A drone's flight computer is a bare board on a tray, and needs a cover against rain, knocks and radio noise.

Datum: the centre of the tray's top face. The board is 62 (x) x 58 (y) x 1.6 mm, and its underside lies 5 mm up. The tray is of anodised aluminium, 90 (x) x 78 (y) x 2 mm, with M3 threads under it at (±31.5, ±33.5) and a 4 mm hole in its middle, through which the board's barometer gets its air. Damper screws with 5.7 mm heads sit on the tray at (±40, ±20).

Three leads of 3 mm leave the board at each x end, at y = 14.5, -2.5 and -16.5 mm, 8.6 mm up. They are already plugged in when the cover goes on from above. Rubber seals, designed separately, will close the gaps round them. A service port and a status lamp at (8, 23) must be reachable through a 16 mm bought plug.

It works outdoors at -20 to +50 °C. One for each of 150 aircraft a year.

The leads are in place first, so the cover has to drop over them. Each x end therefore has an opening that starts at the bottom edge, 44 mm wide and 12.6 mm high, which clears all three leads and their plugs.

The outside is 72 x 76 mm. In x that stays 1.15 mm short of the damper screws' heads. The walls and the roof are 2 mm.

The four screws run down through solid corner pillars, so that tightening doesn't bend the roof. The pillars begin just outside the board's edge, 0.5 mm away in y. At 26 mm high, the cover lets an M3 x 30 screw reach through the tray into its threads.

A 16 mm hole in the roof takes the service plug.

Aluminium shields the board, but only as well as the two 44 mm openings allow, since rubber doesn't stop radio waves: 20 log (wavelength / 88 mm) gives at most 31 dB at 100 MHz, and 3 dB at 2.4 GHz. So the cover helps against switching noise, and hardly against a 2.4 GHz transmitter. At 150 a year, milling from solid 6061 costs no tool and gives a roof without seams. The inner corners have radii of 3 mm or more for a 6 mm cutter. The cover is anodised, except in 8 mm circles round the four screw holes on its lower face, which just fit the pillars' ends. These are masked from the anodising and chromate-coated, because the anodic film insulates: with film all over both parts, the shield would miss the sure electrical contact with the tray that it needs. The tray's designer is asked for the same 8 mm circles on the tray's top face, at (±31.5, ±33.5); the contact needs both, and the screws press them together. At each x end the circles leave 59 mm between them, so the film beside the opening can cost the shield another 20 log (59 / 44) = 2.5 dB.

The model, in build123d:

```python
"""Autopilot case."""

import math
from functools import cache
from build123d import *

M3_CLEAR = 3.4
SHEET_CORNER = 4
CASE, CASE_WALL, CASE_SCREW = (72, 76, 26), 2, (31.5, 33.5)
FC_T = 1.6
FC_LIFT = 5
SERVICE_AT = (8, 23)
SERVICE_D = 16
LOW = (Align.CENTER, Align.CENTER, Align.MIN)


def four(x, y):
    return [(x, y), (-x, y), (-x, -y), (x, -y)]


def drill(points, d, start, end, plane=Plane.XY, point=False):
    """Holes along the plane's normal from start to end; with point set, a blind one ends in the drill's point."""
    way = math.copysign(1, end - start)
    with BuildSketch(Plane.XZ, mode=Mode.PRIVATE) as section:
        Polygon((0, start), (d / 2, start), (d / 2, end), (0, end + way * 0.3 * d * point), align=None)
    tool = revolve(section.sketch, Axis.Z, mode=Mode.PRIVATE)
    add([plane * Pos(*p) * tool for p in points], mode=Mode.SUBTRACT)


def windows(points, w, h, r=8):
    with Locations(*points):
        RectangleRounded(w, h, r, mode=Mode.SUBTRACT)


def case_room():
    with BuildSketch(mode=Mode.PRIVATE) as room:
        Rectangle(CASE[0] - 2 * CASE_WALL, CASE[1] - 2 * CASE_WALL)
        windows(four(CASE_SCREW[0] + 6, CASE_SCREW[1] + 6), 20, 20, 3)
        fillet([v for v in room.vertices() if abs(v.X) > CASE[0] / 2 - CASE_WALL - 0.01 or abs(v.Y) > CASE[1] / 2 - CASE_WALL - 0.01], 3.2)
    return room.sketch


CASE_PORT = (44, FC_LIFT + FC_T + 6)


@cache
def make_autopilot_case():
    with BuildPart() as case:
        with BuildSketch():
            RectangleRounded(*CASE[:2], SHEET_CORNER)
        extrude(amount=CASE[2])
        chamfer(case.edges().group_by(Axis.Z)[-1], 1)
        extrude(case_room(), CASE[2] - CASE_WALL, dir=(0, 0, 1), mode=Mode.SUBTRACT)
        Box(2 * CASE[0], *CASE_PORT, align=LOW, mode=Mode.SUBTRACT)
        drill([SERVICE_AT], SERVICE_D, CASE[2], 0)
        drill(four(*CASE_SCREW), M3_CLEAR, 0, CASE[2])  # on the lower face, 8 mm circles round these are chromate-coated, not anodised, for contact with the tray
    return case.part


result = make_autopilot_case()
```
